The load cables of a 1250 A, 50 Hz panel rise a long way to their terminals and need a hold halfway up. Please design it.

Datum: the middle of a row of four 9 mm holes in the top of a steel rail, at 60 and 180 mm to either side. The rail's flat top reaches 21.5 mm behind the row and 18.5 mm in front.

The cables are single cores, 30 mm thick and upright. Each of the four poles, centred on a hole, has two columns of them, 20 mm left and right of its centre. Their nearest surface lies 44.5 mm behind the row. The installer brings his own straps or cleats, with bolts up to M8.

In a fault each pole's cables push sideways with about 3 kN: 8.9 kN/m over 336 mm. The air is at 55 °C. One per panel, 200 a year.

Single cores carrying alternating current heat any steel that closes round them, so this is aluminium 5052-H32, laser cut and bent once.

The flat leg lies on the rail and reaches back until the upright leg's rear face stands 44.5 mm behind the bolts, exactly where the cables pass. They lie against it without being bent aside. The upright leg is 30 mm high.

Each pole has three slots, 21 × 9 mm, at its centre and 30 mm to each side. They flank both columns of cable, so a strap can hold either one, and an M8 bolt fits between the two to clamp both.

Each pole has its own M8 bolt, so its 3 kN goes straight into the rail. On 2.5 mm sheet that is 3000/(8 × 2.5) = 150 MPa of bearing pressure, below the alloy's yield of about 190 MPa. The length of 460 mm covers the outermost slots with 9.5 mm to spare.

CAD program (OpenSCAD, mm):

```openscad
// Cleat angle. About its row of bolts on the lower switch rail. The load's cables lie on its upright leg and are cleated to it, halfway up to their pads.

$fn = 96;

GRID = 25;
POLE_PITCH = 120;
POLES = [for (k = [0:3]) (k - 1.5) * POLE_PITCH];
MAINS_Y = -40;
BAR_T = 10;
LOAD_SPAN = 130;
ANGLE_T = 2.5;
ANGLE_BOLT_Y = -4.5 * GRID;
ANGLE_TOE = 12;  // from the bolts to the free edge of the flat leg
CABLE_Y = MAINS_Y - 2 * BAR_T - LOAD_SPAN;  // the pads of the load
CABLE_D = 30;
CABLE_SPREAD = 36;
CABLE_RAIL = [40, 30];
CLEAT_SLOT = 12;
CLEAT_DROP = 18;
CLEAT_XS = [for (pole = POLES, k = [-1:1]) pole + 30 * k];
CLEAT_ANGLE_L = 460;
CLEAR_M8 = 9;
EPS = 0.1;

// Middle of the upright leg's thickness
face = CABLE_Y + (CABLE_SPREAD + CABLE_D) / 2 + ANGLE_T / 2 - ANGLE_BOLT_Y;


// Rectangle with only the corner at the origin rounded.
module heel(size, r) {
    hull() {
        translate([r, r]) circle(r);
        translate([r, 0]) square([size.x - r, size.y]);
        translate([0, r]) square([size.x, size.y - r]);
    }
}

// Section of bent sheet: an angle t thick, with the inside radius r.
module strip(size, t, r) {
    difference() {
        heel(size, r + t);
        translate([t, t]) heel(size, r);
    }
}

module slot(between, d) {
    hull()
        for (side = [-1, 1])
            translate([side * between / 2, 0]) circle(d = d);
}


difference() {
    rotate([90, 0, 90])
        linear_extrude(CLEAT_ANGLE_L, center = true)
            translate([face - ANGLE_T / 2, 0])
                strip([ANGLE_TOE - face + ANGLE_T / 2, CABLE_RAIL[1]], ANGLE_T, ANGLE_T);

    for (pole = POLES)
        translate([pole, 0, -EPS])
            cylinder(d = CLEAR_M8, h = ANGLE_T + 2 * EPS);

    for (x = CLEAT_XS)
        translate([x, face, CLEAT_DROP])
            rotate([90, 0, 0])
                linear_extrude(ANGLE_T + 2 * EPS, center = true)
                    slot(CLEAT_SLOT, CLEAR_M8);
}
```
